Design the ring that closes a slit sleeve onto a motor shaft inside a gearbox adapter.

- Sleeve: 18 mm outside, 2 mm wall, slit right through on two opposite sides. It grips a 14 mm shaft.
- A shoulder of 21 mm diameter on the sleeve stops the ring. The sleeve is 15.5 mm long from there to its free end.
- It must transmit 6.9 N m by friction, at 800 rpm.
- It is tightened from outside with one hex key. The key comes in square to the shaft, 7 mm from the shoulder, on a line that passes 14 mm from the shaft's axis.
- When loose, the ring must keep its place and angle. The sleeve has a 3.3 mm hole for this, 7 mm from the shoulder and at 90 degrees to its slits.
- Free space round the shaft: 72 mm diameter.
- 3,000 a year.

The key's line puts the screw 14 mm from the axis, and an M5 fits there with 2 mm of steel left between its head's recess and the bore. With its head sunk, that leads to a ring of 43 mm outside, 14 mm wide, turned from C45 bar and blackened.

A cut through one side alone would leave the ring stiff. The 1.5 mm slit therefore runs on past the bore on the far side and leaves a 7 mm hinge. The screw acts 32 mm from the middle of that hinge and the shaft 18 mm, so 6 kN in the screw presses with 10.7 kN. At a friction of 0.12 this holds 0.12 × 10.7 × 14 = 18 N m, less what bending the ring and sleeve takes. The need is 6.9.

A cross hole takes a 3 mm spring pin that stands in the sleeve's hole and keeps slit over slit.

The part in FreeCAD (millimetres):

```python
"""Clamp ring."""

import FreeCAD as App
import Part
from FreeCAD import Vector

LEAD = 0.5  # lead-in chamfer
CLEAR = {2.5: 2.9, 3: 3.4, 4: 4.5, 5: 5.5, 8: 9}
CLAMP_PIN = (3, 14, 0.6)
CLAMP_OFFSET = 14
INPUT_SLEEVE_D = 18
CLAMP_D, CLAMP_W, CLAMP_SLIT_W, CLAMP_HINGE, CLAMP_SEAT, CLAMP_SINK_D = 43, 14, 1.5, 7, 6, 9.5
OUTWARD = Vector(-1, 0, 0)
INWARD = Vector(1, 0, 0)

CLAMP_BORE = INPUT_SLEEVE_D + 0.02
# A half section as (radius, z)
CLAMP_OUTLINE = [
    (CLAMP_BORE / 2, LEAD),
    (CLAMP_BORE / 2 + LEAD, 0),
    (CLAMP_D / 2 - LEAD, 0),
    (CLAMP_D / 2, LEAD),
    (CLAMP_D / 2, CLAMP_W - LEAD),
    (CLAMP_D / 2 - LEAD, CLAMP_W),
    (CLAMP_BORE / 2 + LEAD, CLAMP_W),
    (CLAMP_BORE / 2, CLAMP_W - LEAD),
]
CLAMP_SCREW_PLACE = Vector(-CLAMP_SEAT, -CLAMP_OFFSET, CLAMP_W / 2)
CLAMP_PIN_PLACE = Vector(-(CLAMP_D / 2 - CLAMP_PIN[1]), 0, CLAMP_W / 2)

points = [Vector(0, r, z) for r, z in CLAMP_OUTLINE]
half_section = Part.Face(Part.makePolygon(points + points[:1]))
ring = half_section.revolve(Vector(0, 0, 0), Vector(0, 0, 1), 360)

ring = ring.cut(Part.makeCylinder(CLAMP_SINK_D / 2, CLAMP_D, CLAMP_SCREW_PLACE, OUTWARD))
ring = ring.cut(Part.makeCylinder(CLEAR[5] / 2, CLAMP_SEAT, CLAMP_SCREW_PLACE, INWARD))
ring = ring.cut(Part.makeCylinder(5 / 2, CLAMP_D, CLAMP_SCREW_PLACE, INWARD))

# driven flush, a pin keeps the loosened ring on its sleeve, slit over slit
ring = ring.cut(Part.makeCylinder(CLAMP_PIN[0] / 2, CLAMP_D, CLAMP_PIN_PLACE, OUTWARD))

# the slit runs on past the bore, so that the ring gives
slit_corner = Vector(-CLAMP_SLIT_W / 2, -CLAMP_HINGE - CLAMP_D / 2, 0)
ring = ring.cut(Part.makeBox(CLAMP_SLIT_W, CLAMP_D, CLAMP_W, slit_corner))

result = ring
Part.show(result)
```
